Each end of each pole in a four-pole switch needs a conductor from the contact tip to the wire clamp. It carries 32 A continuously.

Datum: the pole's middle (y = 0, outward positive) and the rear seat in the insulating body (height 0, rising toward the front).

- Contact tip: a rivet with a 2 mm shank and 4.5 mm head, at y = 6.8, facing forward. Its head must sit 1.6 above the seat. It takes 5 N, plus the shock of closing.
- Opposite contact of the same pole: its mirror image across y = 0. Keep at least 8 mm between them.
- Body: the seat is two ribs, at y = 4.0 to 5.1 and 9.7 to 11.5, the outer one with a slot 6.2 wide for the leg. Between them the floor lies 2.9 deeper, which leaves room for the rivet's closed head, 3 mm across and 0.5 high, behind the leg. Walls allow the rise only between y = 13.4 and 15.1.
- Wire clamp: a ring 5.7 wide inside and 6 long, centred on y = 21. The contact's rear face there lies 8.1 above the seat. A screw presses on it from behind and the wire lies in front.
- Warm, enclosed, some arc soot.
- 800,000 a year.

With 800,000 a year and one constant thickness, this is a progressive-die part. I use ETP copper for its conductivity, silver plated so that the joint with the wire stays good.

The strip is 6 x 1.6 mm: 32 / 9.6 = 3.3 A/mm². The leg lies flat on the seat and starts at y = 4.1, which leaves 8.2 mm to the opposite contact. Two bends in opposite directions make the 8.1 mm rise. Their inside radius is 1.3 mm, close to the thickness, so that the copper does not crack.

From y = 17.6 the tail narrows to a 5 mm tongue that enters the 5.7 mm clamp. This has 8 mm², or 4 A/mm², but the clamped wire lies along it and takes over the current. The tongue ends at 23.8, just short of the clamp's outer edge.

The rivet hole is 2 mm, larger than the strip is thick, so its punch lasts. The rivet's copper shank fills it again.

The model, in build123d:

```python
"""Fixed contact. A leg with the tip, a riser, and a tail whose tongue lies with the wire in the clamp."""

from build123d import *

CUT = Mode.SUBTRACT
GAP = 3.5
BAY = (17.6, 24.4)
STRIP_W, STRIP_T, STRIP_BEND = 6, 1.6, 1.3  # 9.6 mm2 of copper, 3.3 A/mm2
TIP_Y = 6.8
TIP_H = 1
TIP_SHANK = 2
BRIDGE_Z = -39.6
DIE_CORNER = 0.45
LEG_Z = BRIDGE_Z - GAP - 2 * TIP_H - STRIP_T
LEG_END, RISER_Y, TAIL_END, TAIL_Z, TONGUE_W = 4.1, 13.5, 23.8, -38.6, 5  # 8 mm2 in the tongue, where the wire lies beside it
CAGE_L = 6

rise, half = TAIL_Z - LEG_Z, STRIP_T / 2
with BuildPart() as contact:
    with BuildSketch(Plane.YZ):
        with BuildLine():
            FilletPolyline((LEG_END, half), (RISER_Y + half, half), (RISER_Y + half, rise + half), (TAIL_END, rise + half), radius=STRIP_BEND + half)
        trace(line_width=STRIP_T)
    extrude(amount=STRIP_W / 2, both=True)
    with BuildSketch(Plane.XY.offset(rise)):
        with Locations(*[(side * (TONGUE_W + STRIP_W) / 2, BAY[0]) for side in (1, -1)]):
            RectangleRounded(STRIP_W, 2 * CAGE_L, DIE_CORNER, align=(Align.CENTER, Align.MIN))
    extrude(amount=STRIP_T, mode=CUT)
    with Locations((0, TIP_Y, STRIP_T)):
        Hole(TIP_SHANK / 2)

result = contact.part
```
